Design the rear half of a drone's small tilting camera head. Origin on the tilt axis, x left, y aft, z up; it turns 80°, nose down.

It meets the front half in the plane y = 0, on a 22 × 15.4 mm outline with 4 mm corners. The front has bosses for 1.4 mm screws at x = −5.8, z = ±2.6. Its 1 mm ribs at x = −1 and 6 reach 1.1 mm into the back, out to z = ±6.35, and locate it. Fixed 2.2 mm axles enter from both sides along the tilt axis, to x = ±9.7. The cradle behind and above starts 8.4 mm from the axis.

A push rod with a 2.12 mm eye, between x = −13.3 and −11.4, drives the head at y = 3.2, z = −2.7, with up to 15 mN·m. A light spring's leg bears at the mirrored place on the left. The camera's board, 10 × 10 mm, is centred on x = 3.4 and ends at y = 2.5; its 4.5 mm wide ribbon leaves at z = −4.2. It hangs outdoors. 60,000 a year.

The swing fixes the shape. The back is 7 mm deep and rounds off towards the rear, so that every point in side view lies within 8 mm of the tilt axis. A square back would strike the cradle as it rises.

ABS is enough for these loads, moulded with 1.1 mm walls. Half-round notches on the joint make, with the front half, 2.32 mm bores round the axles, so the bores need no slides.

A 2 mm pin on each side reaches x = ±13.7, one for the push rod and one for the spring. At the ends of travel the rod's lever is 3.2 mm, so it pushes with 15 / 3.2 = 4.7 N and bends the pin to about 9 MPa. The pins stand across the tool's opening and need a slide each.

A solid pillar beside the camera takes both screws, whose heads sink to 1.2 mm from the joint. It ends at z = ±5.2, which keeps 1.1 mm beyond the wells of the heads, where their sides have 0.9 mm. Run on to the skin above and below, it would make lumps about 3.4 mm thick, three times the wall, and leave sink marks outside. Ended there, it lets the skin run past at its own thickness for almost 4 mm from the joint. Behind that the skin curves in and meets the pillar in a corner about 2 mm thick, where a faint mark may still show. Two ribs end 0.2 mm behind the camera's board and back it in a knock. A 5 × 1.2 mm slot lets the ribbon out.

The part in build123d (millimetres):

```python
"""Camera back."""

import math
from functools import cache
from build123d import *

WALL = 1.1  # shells
THIN = 1.0  # ribs
DRAFT = 1.0
PLAY = 0.2  # between the ribs and the camera's board
LOOSE_FIT = 0.12
FAR = 150  # beyond every piece
SMALL = {"d": 1.4, "pilot": 1.1, "clear": 1.6, "well": 3.0, "boss": 3.0}
TILT = 80
HEAD_BACK = [(0, 11, 7.7, 4), (3, 10.92, 7.2, 3.4), (5.5, 10.8, 5.7, 2.6), (7, 10.3, 3.8, 2.2)]
LENS_X = 3.4
MODULE_Y = (-8.7, 2.5)
HEAD_SCREWS, HEAD_SCREW_SEAT = [(-5.8, 2.6), (-5.8, -2.6)], 1.2  # x, z
RIBBON_Z, RIBBON_SLOT = -4.2, (5, 1.2)
AXLE_D = 2.2
AXLE_X = 9.7
CRANK_R = 4.2
CRANK_PIN = 2
CRANK_END = -13.7
CRANK = (CRANK_R * math.cos(math.radians(TILT / 2)), -CRANK_R * math.sin(math.radians(TILT / 2)))  # y, z with the camera level


def outline(corners, inset=0.0):
    """A closed line through anticlockwise corners (x, y, radius), moved in by inset."""
    points, turns = [Vector(x, y) for x, y, _ in corners], []
    for before, here, after, (_, _, radius) in zip(points[-1:] + points, points, points[1:] + points[:1], corners):
        a, b = (here - before).normalized(), (after - here).normalized()
        angle = math.atan2(a.cross(b).Z, a.dot(b))
        here += Vector(-a.Y - b.Y, a.X + b.X) * (inset / (1 + a.dot(b)))
        radius = radius and max(radius - inset * math.copysign(1, angle), 0.2)
        run = radius * abs(math.tan(angle / 2))
        turns.append((here - a * run, a, here + b * run))
    edges = []
    for (start, way, end), following in zip(turns, turns[1:] + turns[:1]):
        if (end - start).length > 1e-6:
            edges.append(Edge.make_tangent_arc(start, way, end))
        edges.append(Edge.make_line(end, following[0]))
    return Wire(edges)


def rect(x0, x1, y0, y1, r=0):
    return [(x0, y0, r), (x1, y0, r), (x1, y1, r), (x0, y1, r)]


def lean(height, draft=DRAFT):
    return abs(height) * math.tan(math.radians(draft))


def stack(levels, at=Plane.XY, ruled=True):
    """A loft through levels (corners, inset, height)."""
    return Solid.make_loft([at * outline(corners, inset).moved(Pos(0, 0, z)) for corners, inset, z in levels], ruled)


def block(corners, z0, z1, inset=0.0, draft=DRAFT, at=Plane.XY):
    """A prism that has its full size at z0 and narrows toward z1."""
    if not draft:
        return Solid.extrude(at * Face(outline(corners, inset)).moved(Pos(0, 0, z0)), at.z_dir * (z1 - z0))
    return stack([(corners, inset, z0), (corners, inset + lean(z1 - z0, draft), z1)], at)


def post(x, y, d, z0, z1, draft=DRAFT, at=Plane.XY):
    """A boss or core pin that has its diameter at z0 and narrows toward z1."""
    base = Plane(at.from_local_coords((x, y, z0)), at.x_dir, at.z_dir * math.copysign(1, z1 - z0))
    if not draft:
        return Solid.make_cylinder(d / 2, abs(z1 - z0), base)
    return Solid.make_cone(d / 2, d / 2 - lean(z1 - z0, draft), abs(z1 - z0), base)


def box(x0, x1, y0, y1, z0, z1):
    return Solid.make_box(x1 - x0, y1 - y0, z1 - z0, Plane((x0, y0, z0)))


def pair(*solids):
    """Features of one side, with their twins on the other."""
    return [twin for solid in solids for twin in (solid, solid.mirror(Plane.YZ))]


def around(x, y, width, length, r=0):
    return rect(x - width / 2, x + width / 2, y - length / 2, y + length / 2, r)


def head_skin(rows, way, inset=0.0):
    """The front (way 1) or the back (way -1) of the camera head."""
    return stack([(rect(-w, w, -h, h, r), inset, way * depth * (1 - inset / rows[-1][0])) for depth, w, h, r in rows], Plane.XZ, ruled=False)


ALONG_Y = Plane((0, 0, 0), (1, 0, 0), (0, -1, 0))  # sketches in (x, z); heights run toward the nose


def axle_holes():
    return post(0, 0, AXLE_D + LOOSE_FIT, AXLE_X - 0.5, 13, 0, Plane.YZ)


@cache
def camera_back_outside():
    with BuildPart() as shell:
        add([head_skin(HEAD_BACK, -1), *pair(post(*CRANK, CRANK_PIN, -AXLE_X, CRANK_END, 0, Plane.YZ))])  # for the push rod and the bias spring
        for x, z in HEAD_SCREWS:
            add([post(x, z, SMALL["well"], -HEAD_SCREW_SEAT, -9, -DRAFT, ALONG_Y), post(x, z, SMALL["clear"], 1, -3, 0, ALONG_Y)], mode=Mode.SUBTRACT)
        add(block(around(LENS_X, RIBBON_Z, *RIBBON_SLOT, 0.4), -3, -9, 0, -DRAFT, ALONG_Y), mode=Mode.SUBTRACT)
    return shell.part


@cache
def camera_back_inside():
    x = HEAD_SCREWS[0][0]
    with BuildPart() as room:
        add([box(-FAR, FAR, -FAR, 0, -FAR, FAR), head_skin(HEAD_BACK, -1, WALL), *pair(axle_holes())])
        add(block(rect(x - 2.4, x + 2.4, -5.2, 5.2), 0, -8, 0, -DRAFT, ALONG_Y), mode=Mode.SUBTRACT)  # pillar for both screws, short of the skin above and below
        add([block(around(LENS_X + dx, 0, THIN, 18), -MODULE_Y[1] - PLAY, -8, 0, -DRAFT, ALONG_Y) for dx in (-3.6, 3.6)], mode=Mode.SUBTRACT)  # they back the module in a knock
    return room.part


outside = camera_back_outside()
inside = camera_back_inside()
mirrored = None

with BuildPart() as piece:
    add(outside)
    add(inside, mode=Mode.SUBTRACT)
    if mirrored:
        mirror(about=mirrored, mode=Mode.REPLACE)

result = piece.part
```
